Packs in the four corners of a bolted joint set a 6 m hanging post plumb. The joint lies between two flat plates, 400 mm square, with a nominal gap of 3 mm. In each quarter, two M20 bolts pass at (160, 70) and (70, 160) mm from the post's axis, and the post's own corner stands at (100, 100). The pack must stay in place if a bolt works loose, and it must not rust in a hall full of bath vapour. The yearly number is 96.

Each corner needs its own thickness, so the joint gets four separate square pieces rather than one frame. A piece is 150 mm square and covers its quarter from 50 to 200 mm out. It lies directly in line with the corner of the post, where the load passes. With pack centres 250 mm apart, 1 mm more on one side moves the post's foot by 6,000 / 250 = 24 mm.

Two closed 22 mm holes take the bolts, so a loose bolt still holds the shim captive; 9 mm of metal is left outside them.

Stainless 304 sheet, 3 mm thick, fills the nominal gap and needs no paint, which would creep under the bolts. This one thickness cannot plumb the post: a second sheet in the corners of one side would move the foot by 3 x 24 = 72 mm. So each corner also gets four thinner sheets of the same outline, one each of 0.1, 0.2, 0.5 and 1 mm, to lie on the 3 mm one as the post needs them; 0.1 mm on one side moves the foot by 2.4 mm, and all four, 1.8 mm, by 43 mm. Every sheet is laser-cut with 20 mm corner radii. The outline is symmetrical about its diagonal, so it can be fitted either way up.

The model, in build123d:

```python
"""Post shim. The origin is the middle of its underside, 125 mm from the post's axis in x and in y."""

from collections import namedtuple
from build123d import *

Plate = namedtuple("Plate", "l w t")
CLEAR = {3: 3.2, 4: 4.5, 5: 5.5, 6: 6.6, 8: 9, 10: 11, 12: 13.5, 14: 16, 16: 17.5, 20: 22}
POST_FLANGE = Plate(400, 400, 25)
POST_SHIM = Plate(150, 150, 3)
THIN = (0.1, 0.2, 0.5, 1)  # thicknesses of the sheets that lie on the 3 mm one to plumb the post; a set for each corner
POST_BOLTS = [(i * a, j * b) for a, b in ((160, 70), (70, 160)) for i in (-1, 1) for j in (-1, 1)]


def plate(size, corner, *holes):
    """A rectangular plate on z = 0; each group of holes is a diameter and its places."""
    with BuildPart() as part:
        with BuildSketch():
            RectangleRounded(size.l, size.w, corner)
            for d, places in holes:
                with Locations(*places):
                    Circle(d / 2, mode=Mode.SUBTRACT)
        extrude(amount=size.t)
    return part.part


def post_shim_at():
    return (POST_FLANGE.l - POST_SHIM.l) / 2


def make_post_shim(t):
    return plate(POST_SHIM._replace(t=t), 20, (CLEAR[20], [(x - post_shim_at(), y - post_shim_at()) for x, y in POST_BOLTS if x > 0 and y > 0]))


thin_shims = [make_post_shim(t) for t in THIN]
result = make_post_shim(POST_SHIM.t)  # the sheet that fills the nominal gap
```
